Design the front end piece of a servo motor that bolts to an oil-filled gearbox. Datum: the gearbox face, z forward, on the shaft's axis.

- Gearbox: 61 mm bore, 17 mm deep; 80 mm square face; four M6 screws at 45° on a 90 mm circle, with 12 mm washers on the motor's side; face O-ring 67 × 3.
- Shaft seal 18 × 29 × 7, from z = 7.2 to 14.2.
- Ball bearing, 47 mm outside, from z = -11 to 3. A 65 mm keeper ring clamps it with four M3 screws at 45° on a 57 mm circle; the bearing must stand 0.2 mm proud. In front of it a shim and a circlip turn with the shaft, about 28 mm across and as far as z = 4.6.
- Housing: 79 mm square, its corners hollowed for the M6 screws' heads and washers, end face at z = -12, bore 74 mm, sealed by a 1.5 mm cord. Four M4 screws arrive at radius 41.5 mm, the first at 32°, then every 90°. Winding parts start at z = -17.5.

The bearing brings 1,800 N radially and, axially, up to 540 N rearward or 370 N forward. Oil reaches 80 °C. We need 6,000 a year.

One piece must centre gearbox, seal, bearing and housing. At 6,000 a year I die-cast it in A380, parted at the flange face, and leave 0.5 mm of stock where it is turned.

The flange is 7 mm thick. Behind it the body's corners are hollowed to a 6.3 mm radius round each screw, so the washers lie flat. The pilot is 15 mm high. The O-ring groove, 67.5 to 75 mm across and 2.3 mm deep, squeezes the 3 mm cord by 0.7 mm.

A ring-shaped pocket round the seal's boss thins the walls to 3 mm round the seal and 4 mm in front. The pilot's wall stays about 8 mm thick, because the pocket's core must draw out through the bearing's bore. Eight ribs stand in the pocket and stop the bearing's outer ring, so they take the forward thrust. Four more ribs carry the keeper's threads. The keeper's face lies at z = -10.8, which leaves the bearing 0.2 mm proud.

A 5 mm spigot enters the housing, with a groove 1.15 mm deep for the cord, and ends at z = -17, short of the winding. The M4 holes are cored, drilled to 3.3 mm, then tapped 7.7 mm deep.

The part in CadQuery (millimetres):

```python
"""Front shield."""

from math import cos, hypot, radians, sin, tan
import cadquery as cq

FRAME, FLANGE_CORNER_D, FLANGE_T, EDGE_BREAK = 80, 104, 7, 0.3
BOLT_CIRCLE, BOLT_HOLE, BOLT_CHAMFER = 90, 7, 0.4  # four M6 screws into the gearbox
PILOT_D, PILOT_H, CHAMFER = 61, 15, 0.5
GLAND_ID = 67.5
GLAND_OD = 75
GLAND_DEPTH = 2.3
SPOT_D, SPOT_Z = 32, 14.2
SEAL_D, SEAL_W, SEAL_STOP_D = 29, 7, 25  # rotary shaft seal 18 x 29 x 7
SEAL_Z = SPOT_Z - SEAL_W
SLIP = 0.04
STOCK, DRAFT, CORE_DRAFT = 0.5, 1.7, 3  # die castings
M4_CLEAR = 4.5
M3_TAP, M4_TAP = (3, 0.5, 7.5, 9), (4, 0.7, 7.7, 9)  # size, pitch, depth of thread, depth of drill
BODY, LOBE_R = 79, 1.5
WASHER_RELIEF = 6.3  # the corners are relieved to this radius for the bolt heads
HOUSING_Z = -12
FRONT_BORE = 74
TIE_R = 41.5
TIE_ANGLE = 32
SPIGOT_L = 5
GROOVE_AT = 1.4
GROOVE_W = 2
GROOVE_DEPTH = 1.15
FRONT_BEARING, FRONT_BEARING_Z = (20, 47, 14, 28.6), -11  # 6204, fixed on both rings
KEEPER_OD = 65
KEEPER_ID = 40
KEEPER_R = 28.5
KEEPER_GAP = 0.2  # the front bearing stands 0.04 to 0.24 proud of its seat, so the keeper always presses it


def polar(r, angle):
    return r * cos(radians(angle)), r * sin(radians(angle))


def circle_of(r, count, start=0):
    return [polar(r, start + 360 * k / count) for k in range(count)]


def lean(depth, angle=DRAFT):
    """How far a drafted wall moves over its depth."""
    return depth * tan(radians(angle))


BOLTS = circle_of(BOLT_CIRCLE / 2, 4, 45)
TIES, COVER_SCREWS = circle_of(TIE_R, 4, TIE_ANGLE), circle_of(TIE_R, 4, 90 - TIE_ANGLE)
KEEPER_SCREWS = circle_of(KEEPER_R, 4, 45)


def outline(points):
    """A closed sketch through (x, y) or (x, y, corner radius)."""
    corners = [p[:2] for p in points]
    sketch = cq.Sketch().polygon([*corners, corners[0]])
    for x, y, radius in (p for p in points if len(p) == 3):
        sketch = sketch.vertices(cq.selectors.NearestToPointSelector((x, y, 0))).fillet(radius).reset()
    return sketch


def turned(points):
    """A round piece, revolved from its half section through (r, z)."""
    return cq.Workplane("XZ").placeSketch(outline(points)).revolve(360, (0, 0, 0), (0, 1, 0))


def band(inner_d, outer_d, z0, z1):
    return turned([(inner_d / 2, z0), (outer_d / 2, z0), (outer_d / 2, z1), (inner_d / 2, z1)])


def drilled(d, depth, tap=None, chamfer=0):
    """What a drill, and a tap after it, take out below z = 0."""
    mouth = tap[0] / 2 if tap else d / 2
    wall = [(mouth, -tap[2]), (d / 2, -tap[2])] if tap else []
    start = [(mouth + chamfer, 0), (mouth, -chamfer)] if chamfer else [(mouth, 0)]
    return turned([(0, 0), *start, *wall, (d / 2, -depth), (0, -depth - lean(d / 2, 31))])


def tapped(tap):
    return drilled(tap[0] - tap[1], tap[3], tap)


def cored(d, depth):
    """What a tapered core pin leaves open below z = 0."""
    return turned([(0, 0), (d / 2, 0), (d / 2 - lean(depth, CORE_DRAFT), -depth, 0.5), (0, -depth)])


def on_face(tool, points, z, flip=False):
    """The tool at each of the points, turned over for a face that looks down."""
    if flip:
        tool = tool.rotate((0, 0, 0), (1, 0, 0), 180)
    shape = tool.translate((0, 0, z)).val()
    return cq.Workplane("XY").pushPoints(points).eachpoint(lambda loc: shape.moved(loc), True)


def downward(z):
    """A workplane at z that looks down."""
    return cq.Workplane(cq.Plane((0, 0, z), (1, 0, 0), (0, 0, -1)))


def spigot(d, z, way):
    """A spigot that rises from z, without its O-ring groove."""
    r = (d - SLIP) / 2
    return [(r, z), (r, z + way * (SPIGOT_L - CHAMFER)), (r - CHAMFER, z + way * SPIGOT_L)]


def spigot_groove(d, z, way):
    return band(d - 2 * GROOVE_DEPTH, d + 1, z + way * GROOVE_AT, z + way * (GROOVE_AT + GROOVE_W))


def body_points(inset=0):
    """The body's outline: a square whose corners give way to the bolt heads."""
    relief, lobe = WASHER_RELIEF + inset, LOBE_R - inset
    half, inner = BODY / 2 - inset, BOLTS[0][0] - relief
    corner = [(half, inner, lobe), (inner, inner, relief), (inner, half, lobe)]
    return [(x * c - y * s, x * s + y * c, r) for c, s in ((1, 0), (0, 1), (-1, 0), (0, -1)) for x, y, r in corner]


SEAT_Z, KEEPER_Z = FRONT_BEARING_Z + FRONT_BEARING[2], FRONT_BEARING_Z + KEEPER_GAP
PILOT_CUT = [(PILOT_D / 2 - CHAMFER, PILOT_H), (PILOT_D / 2, PILOT_H - CHAMFER), (PILOT_D / 2, 0), (FLANGE_CORNER_D / 2 + 1, 0)]
SEAL_CUT = [(SPOT_D / 2, PILOT_H), (SPOT_D / 2, SPOT_Z), (SEAL_D / 2 + EDGE_BREAK, SPOT_Z), (SEAL_D / 2, SPOT_Z - CHAMFER),
            (SEAL_D / 2, SEAL_Z), (SEAL_STOP_D / 2, SEAL_Z), (SEAL_STOP_D / 2, SEAT_Z + 1)]
FRONT_SPIGOT_CUT = [*spigot(FRONT_BORE, HOUSING_Z, -1)[::-1], (FLANGE_CORNER_D / 2, HOUSING_Z)]
FRONT_SEAT_CUT = [(KEEPER_OD / 2 + CHAMFER, KEEPER_Z), (FRONT_BEARING[1] / 2 + CHAMFER, KEEPER_Z),
                  (FRONT_BEARING[1] / 2, KEEPER_Z + CHAMFER), (FRONT_BEARING[1] / 2, SEAT_Z), (KEEPER_ID / 2 - 0.5, SEAT_Z)]
FRONT_WALL, WEB_T, SEAL_BOSS, BEARING_BOSS, FRONT_ROOM = 4, 5.5, 35, 56, 68


def cast_front_shield():
    """The front shield as it leaves the die, which parts at the flange face."""
    back, seat, stop = HOUSING_Z - SPIGOT_L, FRONT_BEARING[1] / 2 - STOCK, SEAL_STOP_D / 2 - STOCK
    boss_z, pocket_z, pilot, rim = FRONT_BEARING_Z - STOCK, PILOT_H - FRONT_WALL, PILOT_D / 2 + STOCK, FRONT_BORE / 2 + STOCK
    flange = (
        downward(STOCK).rect(FRAME, FRAME).extrude(FLANGE_T + STOCK, taper=DRAFT)
        .intersect(downward(STOCK).circle(FLANGE_CORNER_D / 2).extrude(FLANGE_T + STOCK, taper=DRAFT))
    )
    body_l = -HOUSING_Z - FLANGE_T + STOCK
    body = (
        cq.Workplane("XY", origin=(0, 0, -FLANGE_T))
        .placeSketch(outline(body_points()), outline(body_points(lean(body_l))).moved(cq.Location(cq.Vector(0, 0, -body_l))))
        .loft(ruled=True)
    )
    shield = flange.union(body).union(turned([
        (0, PILOT_H), (pilot, PILOT_H), (pilot + lean(PILOT_H), STOCK, 0.5), (rim + lean(SPIGOT_L), STOCK),
        (rim + lean(SPIGOT_L), HOUSING_Z), (rim, back), (0, back)]))
    # Seal bore, bearing bore and the pockets that thin the walls
    shield = shield.cut(turned([
        (0, PILOT_H), (SEAL_D / 2 - STOCK, PILOT_H), (SEAL_D / 2 - STOCK - lean(SEAL_W, CORE_DRAFT), SEAL_Z + STOCK), (stop, SEAL_Z + STOCK),
        (stop + lean(2, CORE_DRAFT), SEAT_Z + 2), (SEAL_BOSS / 2 - lean(5, 4), SEAT_Z + 2, 0.8), (SEAL_BOSS / 2, pocket_z, 1),
        (seat - lean(pocket_z - boss_z, 2.3), pocket_z, 1),
        (seat, boss_z), (BEARING_BOSS / 2, boss_z), (BEARING_BOSS / 2 + STOCK, -WEB_T, 1.5),
        (FRONT_ROOM / 2 - lean(-back - WEB_T, CORE_DRAFT), -WEB_T, 1.5), (FRONT_ROOM / 2, back), (0, back)]))
    # ribs on which the bearing stops
    shield = shield.union(
        downward(pocket_z + 1).polarArray(seat - 0.5, 22.5, 360, 8).rect(5.5, 4)
        .extrude(pocket_z + 1 - SEAT_Z + STOCK, taper=CORE_DRAFT + 1)
    )
    # ribs that take the keeper's screws
    shield = shield.union(
        downward(-WEB_T + 2).polarArray(KEEPER_R + 1.5, 45, 360, 4).rect(10, 7.2)
        .extrude(2 - WEB_T - boss_z, taper=4)
    )
    inner, outer, floor = GLAND_ID / 2 + STOCK, GLAND_OD / 2 - STOCK, STOCK - GLAND_DEPTH
    shield = shield.cut(turned([(inner - 0.2, STOCK), (inner, floor, 0.5), (outer, floor, 0.5), (outer + 0.2, STOCK)]))
    for points, d in ((TIES, M4_TAP[0] - M4_TAP[1] - 0.2), (COVER_SCREWS, M4_CLEAR)):  # the lobes are cored
        shield = shield.cut(on_face(cored(d, M4_TAP[3]), points, HOUSING_Z - STOCK, flip=True))
    return shield


top, back = PILOT_H + 1, HOUSING_Z - SPIGOT_L - 1
shield = (
    cast_front_shield()
    .cut(turned([(PILOT_CUT[0][0] - 1, top), *PILOT_CUT, (PILOT_CUT[-1][0], top)]))
    .cut(turned([(0, PILOT_H), *SEAL_CUT, (0, SEAL_CUT[-1][1])]))
    .cut(turned([(FRONT_SPIGOT_CUT[0][0] - 1, back), *FRONT_SPIGOT_CUT, (FRONT_SPIGOT_CUT[-1][0], back)]))
    .cut(spigot_groove(FRONT_BORE, HOUSING_Z, -1))
    .cut(turned([(0, back), (FRONT_SEAT_CUT[0][0], back), *FRONT_SEAT_CUT, (0, SEAT_Z)]))
)
# The outer edges of the flange face
shield = (
    shield.edges()
    .filter(lambda e: abs(e.Center().z) < 0.01 and hypot(e.Center().x, e.Center().y) > FRAME / 2 - 1)
    .chamfer(EDGE_BREAK)
)
shield = (
    shield.cut(band(GLAND_ID, GLAND_OD, -GLAND_DEPTH, 0))
    .cut(on_face(drilled(BOLT_HOLE, FLANGE_T + 1, chamfer=BOLT_CHAMFER), BOLTS, 0))
    .cut(on_face(tapped(M4_TAP), TIES, HOUSING_Z, flip=True))
    .cut(on_face(tapped(M3_TAP), KEEPER_SCREWS, KEEPER_Z, flip=True))
)

result = shield
```
